- Holds the strongest objective lens of a toy microscope at its height over the slide.
- Datum: the turret's underside, on the barrel's axis.
- Turret socket: 8.1 across at the datum, narrowing slightly upward, 6.5 deep. Neighbouring barrels stand 16.5 away, centre to centre.
- Lens: 4.9 across, flange 1.2 thick, domed 0.34 on both sides over a 3 mm zone. The flange's lower face sits 27.9 below the datum. The lens goes in from above.
- A soft ring, 3 high and 5.6 over its ribs, is pressed in behind the lens.
- At the lowest focus setting the slide is 30 below the datum.
- Loads: 90 N pull, 20 N sideways at the tip.
- Silver look; 100,000 a year.

The slide leaves 2.1 mm below the lens seat at the lowest setting. I spend 1.6 mm of it on a lip that carries the lens and shields its dome, so the barrel is 29.5 mm long and 0.5 mm stays free.

It is moulded in ABS and painted silver. The lip has a 3.2 mm opening, through which the cavity also steadies the long core pin. The bore is 5.0 mm at the seat and widens upward by 0.6° a side, so the lens drops in freely and is centred only at the bottom.

Outside, the barrel is 9 mm at the tip and steps up to an 11 mm collar that squares it against the turret. The 8 mm spigot, 5 mm long, is left unpainted for cement. A 20 N push at the tip gives 590/38.3 = 15.4 MPa at its root.

The model, in CadQuery:

```python
"""High barrel."""

from math import radians, tan
import cadquery as cq

ROUND = 0.6
FINE_DRAFT = 0.6
PLAY = 0.2
SEAT = 0.1
BARREL_TIP_D, BARREL_D, BARREL_COLLAR_D, BARREL_COLLAR = 9, 9.5, 11, 11
BARRELS = {"high": 29.5, "middle": 24.5, "low": 13}  # lengths
LENS_LIP = {"high": 1.6, "middle": 0.6, "low": 1.5}  # all three are sharp with the slide's top 31.7 below the turret's underside
SPIGOT_D, SPIGOT_L, LENS_SEAT_D = 8, 5, 5
LENS_ZONE = 3


def lean(length, taper=FINE_DRAFT):
    return abs(length) * tan(radians(taper))


power = "high"

tip = -BARRELS[power]
seat, eye, collar = tip + LENS_LIP[power], LENS_ZONE / 2 + SEAT, BARREL_COLLAR_D / 2
piece = (
    cq.Workplane("XZ")
    .polyline([
        (eye, tip), (BARREL_TIP_D / 2, tip), (BARREL_D / 2, -BARREL_COLLAR), (collar - PLAY, -BARREL_COLLAR), (collar, 0),
        (SPIGOT_D / 2, 0), (SPIGOT_D / 2 - lean(SPIGOT_L), SPIGOT_L),
        (LENS_SEAT_D / 2 + lean(SPIGOT_L - seat), SPIGOT_L), (LENS_SEAT_D / 2, seat), (eye, seat),
    ])
    .close()
    .revolve(360, (0, 0, 0), (0, 1, 0))
)
piece = piece.faces("<Z").edges(cq.selectors.RadiusNthSelector(-1)).fillet(ROUND)
piece = piece.faces(">Z").edges(cq.selectors.RadiusNthSelector(-1)).fillet(0.3)

result = piece
```
